A robot's cast base is open underneath, and a loop of cables lies inside it. Close it, so that the cables rest on something smooth and dust and vermin stay out.

The opening is 628 mm across. Round it runs a flat, unmachined rim, which reaches at least 396 from the centre, with eight M5 threads on a 664 circle, the first at 22.5° from the rear centre line. The rim is 12 mm above the floor, and the robot's feet begin 424 from the centre.

The cover carries only a few kilograms of cable. It goes on before the robot is stood on its feet and comes off only for major repairs. 200 a year, so keep it cheap.

A flat disc does all of this. I cut it by laser from 2 mm mild steel sheet, with its holes in the same pass. At 200 a year a stamping tool of this size would not pay.

It is 690 across, so it laps 31 mm onto the rim all round and stays well clear of the feet. Eight 5.5 holes on the 664 circle leave 10 mm of sheet outside them.

Thin sheet also suits the place. It gives a little and follows the unmachined rim as the screws draw it up. An M5 cap head adds 5 to the 2 of sheet, which leaves 5 above the floor.

There are no bends or ribs, so the cables lie on a plain surface. Grey paint keeps rust off where floors are washed.

The model, in CadQuery:

```python
"""Base cover."""

import math
import cadquery as cq

CLEARANCE = {3: 3.4, 4: 4.5, 5: 5.5, 6: 6.6, 8: 9, 10: 11, 12: 13.5, 16: 17.5}


def polar(radius, angle, about=(0, 0)):
    return (about[0] + radius * math.cos(math.radians(angle)), about[1] + radius * math.sin(math.radians(angle)))


def circle_of(count, radius, first=0, about=(0, 0)):
    return [polar(radius, first + 360 * k / count, about) for k in range(count)]


BASE_COVER, COVER_SCREWS = (690, 2), circle_of(8, 332, 22.5)

cover = (
    cq.Workplane("XY")
    .circle(BASE_COVER[0] / 2)
    .pushPoints(COVER_SCREWS)
    .circle(CLEARANCE[5] / 2)
    .extrude(BASE_COVER[1])
)

result = cover
```
